A shaft-mounted gearbox keeps itself from turning by an arm with a rubber bush. Two of these parts, one each side of the bush, hold its bolt to the underside of a cart's deck.

Measured from the bolt's axis:
- The deck's underside is 96 mm above.
- An end channel's flange tips are 483 mm in front; a cross channel's flat back is 105 mm behind. Both are welded to the deck.
- The bolt is M24. The pair stands 104 mm apart, with the bush's steel sleeve and shims clamped between.

Load on the pair at peak torque is 10 kN, in either sense: 8.6 kN along the cart together with 5.2 kN vertically. Each takes half. The drive reverses many times a shift. 120 a year.

Each lug takes 5 kN in its own plane, so a flat plate on edge under the deck suits it. It is laser-cut from 16 mm S355, and the bolt hole is drilled.

A short lug would do for strength. I let the plate fill the whole 588 mm between the two channels instead: it then finds its own place when the frame is welded, and the pull along the cart goes into a long seam. That pull, 4.3 kN at 96 mm below the deck, makes only 413 N m.

The plate is 140 mm deep, which leaves 31.5 mm of steel under the hole. The hole is 25 mm, half a millimetre clear all round the M24 bolt, so that two welded plates still line up. Pressure from the bolt is 5,000 / (16 x 24) = 13 MPa.

The part in build123d (millimetres):

```python
"""Torque lug. A pair makes the torque arm's clevis; each spans from the end channel to the first cross channel.

x runs along the cart from its middle, with the end channel toward -x, and y runs up from the floor; the bolt's axis is at (-1945, 540).
"""

from build123d import *

DECK_T = 14
DECK_Z = 650
UNDER = DECK_Z - DECK_T
MEDIUM = 16
HEAVY = 25
END_IN = 2488  # from the cart's middle to the end channel's back
EDGE_H = 140
EDGE_B = 60
BAND_Z = UNDER - EDGE_H
AXLE_Y = 2150
WHEEL_D = 400
AXLE_Z = WHEEL_D / 2
CROSS_PITCH = 470
CROSS_YS = [-1840 + k * CROSS_PITCH for k in range(7)]
ARM_Y = 205
ARM_Z = 340
CLEVIS_SHIM = (25, 35, 2)
CUT = Mode.SUBTRACT


def rod(d, start, end, *at, plane=Plane.XY, mode=Mode.ADD):
    """Round bosses or holes square to a plane."""
    with Locations(*[plane.location * Pos(u, v, (start + end) / 2) for u, v in at or [(0, 0)]]):
        Cylinder(d / 2, abs(end - start), mode=mode)


def holes(d, *at):
    """Holes through a plate."""
    rod(d, -HEAVY, HEAVY, *at, mode=CUT)


def block(xs, ys, zs, mode=Mode.ADD):
    """A box between limits; a single number is a width about the middle."""
    spans = [s if isinstance(s, tuple) else (-s / 2, s / 2) for s in (xs, ys, zs)]
    with Locations(tuple((a + b) / 2 for a, b in spans)):
        Box(*[abs(b - a) for a, b in spans], mode=mode)


ARM_EYE = (ARM_Y - AXLE_Y, ARM_Z + AXLE_Z)

with BuildPart() as lug:
    block((EDGE_B - END_IN, CROSS_YS[0]), (BAND_Z, UNDER), MEDIUM)
    holes(CLEVIS_SHIM[0], ARM_EYE)

result = lug.part
```
